This is the top surface of a drone's centre wing, which stays on the fuselage. The wing is 840 mm wide with a constant chord of 220 mm. Its section is a four-digit aerofoil, 13.5% thick, with 2% camber at 40% chord. The skin meets the lower skin along the chord line.

Measure aft from the leading edge and sideways from the middle. Bolt heads up to 9.5 mm wide must be reached at 42 and 172 mm aft, 56 and 372 mm to each side. Two 7 mm latch buttons come up at 38 mm aft, 413 mm to each side.

Ribs and a spar carry the skin from below. Behind the spar, stringers run along the span about 40 mm apart. Lift at 3.8 g is 1.2 kPa. The skin sees strong sun and rain, and its mass matters. We need 100 a year.

The shape is a shallow trough of constant section, about 19 mm deep and open below, so it releases freely from a forming tool. Vacuum forming needs only one cheap tool, which suits 100 a year; an injection mould of this length would not pay. ASA keeps its strength in sunlight.

I settle on 0.9 mm. Taken as a simple strip 40 mm wide between stringers, it bows about 0.3 mm under 1.2 kPa, which the airflow will tolerate. It weighs about 0.18 kg, and each further 0.1 mm would add 20 g.

The edges and ten holes are routed after forming. Eight are 10.6 mm, which passes the 9.5 mm bolt heads. The two for the latch buttons are 8 mm, with 0.5 mm of play all round. The edges stop just short of the chord line, to leave a glue line to the lower skin.

The model, in CadQuery:

```python
"""Upper centre skin."""

import math
import cadquery as cq

SKIN = 0.9
PLY = 3
BUTT = 0.18
CHORD = 220
CENTRE_HALF = 420
THICK = 0.135
CAMBER = 0.02
WING_LATCH = (38, 2.4)
ROOT_RIB_Y = 56
BOLT_X = (42, 172)
LATCH_DEPTH = 8
BOOM_Y = 372


def foil_point(u, grow=0):
    """A point (x, z) of the four-digit NACA section at share u of the chord, on the upper side, grow outside the skin."""
    chord = CHORD - 2 * SKIN

    def inside(u):
        half = 5 * (THICK - 2 * SKIN / chord) * (0.2969 * math.sqrt(u) - 0.126 * u - 0.3516 * u ** 2 + 0.2843 * u ** 3 - 0.1036 * u ** 4)
        mean = CAMBER * (1 - ((u - 0.4) / (0.4 if u < 0.4 else 0.6)) ** 2)
        return SKIN + chord * u, chord * (mean + half)

    x, z = inside(u)
    if u:
        (x0, z0), (x1, z1) = inside(u - 1e-4), inside(u + 1e-4)
        dx, dz = x1 - x0, z1 - z0
    else:
        dx, dz = 0, 1
    reach = (SKIN + grow) / math.hypot(dx, dz)
    return x - dz * reach, z + dx * reach


def foil_side(grow=0):
    return [foil_point((k / 14) ** 2, grow) for k in range(15)]


outer, inner = foil_side(), foil_side(-SKIN)
knots = list(range(len(outer)))

shell = (
    cq.Workplane("XZ")
    .moveTo(*outer[0])
    .spline(outer[1:], parameters=knots, includeCurrent=True)
    .lineTo(CHORD, 0)
    .lineTo(*inner[-1])
    .spline(inner[-2::-1], parameters=knots, includeCurrent=True)
    .close()
    .extrude(CENTRE_HALF, both=True)
)
above = (
    cq.Workplane("XY", origin=(-10, 0, BUTT / 2))
    .box(CHORD + 20, 2 * CENTRE_HALF + 20, 50, centered=(False, True, False))
)
shell = shell.intersect(above)

# What is routed out of the skin, seen from above
bolt_holes = (
    cq.Workplane("XY", origin=(0, 0, -25))
    .pushPoints([(x, s * y) for x in BOLT_X for y in (ROOT_RIB_Y, BOOM_Y) for s in (1, -1)])
    .circle(5.3)
    .extrude(50)
)
latch_holes = (
    cq.Workplane("XY", origin=(0, 0, -25))
    .pushPoints([(WING_LATCH[0], s * (CENTRE_HALF - PLY - LATCH_DEPTH / 2)) for s in (1, -1)])
    .circle(4)
    .extrude(50)
)

result = shell.cut(bolt_holes).cut(latch_holes)
```
